Two curved jaws hold a cordless drill by its gear case on a roof seamer. A cross screw draws the jaws together, and this part receives the screw's end in one of them.

Datum: the middle of the jaw, halfway between its two plates.

- Each jaw has two steel plates, 2.28 mm thick, with a 7.94 mm gap between them. Both have an 8 mm hole on the part's axis.
- The screw is M5 and crosses that axis at the datum, at right angles.
- Gear cases from 45 to 60 mm must fit, so the jaws swing and the part has to turn in its holes to stay in line with the screw.
- Screw tension: 2.2 kN.
- It must not fall out once the plates are in place.
- Outdoor use, 400 a year.

The screw has to stay straight while the jaw swings, so this is a small trunnion with a thread across its middle.

The centre is 10 mm in diameter and 7.84 mm long. It sits between the plates with 0.1 mm of play and cannot pass through their 8 mm holes, so it is captive. The 10 mm diameter also gives the M5 thread its length, two diameters.

Each end is a 7.8 mm journal that turns freely in its plate and stands 1 mm proud of it. Half the tension on each plate gives 1,100 / (7.8 × 2.28) = 62 MPa of bearing pressure, which is modest for steel.

Nothing here needs hardening, so it is turned from free-cutting steel. The cross hole is drilled and tapped in a jig, which keeps it square to the axis and central. Blackening gives it some protection from rust.

CAD program (OpenSCAD, mm):

```openscad
// Barrel nut.

$fn = 96;

PLAY = 0.05;  // between the centre and each plate
JAW_T = 2.28;
JAW_GAP = 7.94;
BARREL_D = 10;
BARREL_PIN = 8;
BARREL_PROUD = 1;
d = 5;

// A turned piece with a pin at each end, from its half section, (radius, z).
module trunnion(d, pin_d, half, pin_half) {
    upper = [
        [d / 2, half - 0.3],
        [d / 2 - 0.3, half],
        [pin_d / 2, half],
        [pin_d / 2, pin_half - 0.4],
        [pin_d / 2 - 0.4, pin_half],
        [0, pin_half]
    ];
    lower = [for (i = [len(upper) - 1 : -1 : 0]) [upper[i][0], -upper[i][1]]];

    rotate_extrude()
        polygon(concat(lower, upper));
}

difference() {
    trunnion(BARREL_D, BARREL_PIN - 0.2, JAW_GAP / 2 - PLAY, JAW_GAP / 2 + JAW_T + BARREL_PROUD);

    rotate([0, 90, 0])
        cylinder(d = d, h = 40, center = true);
}
```
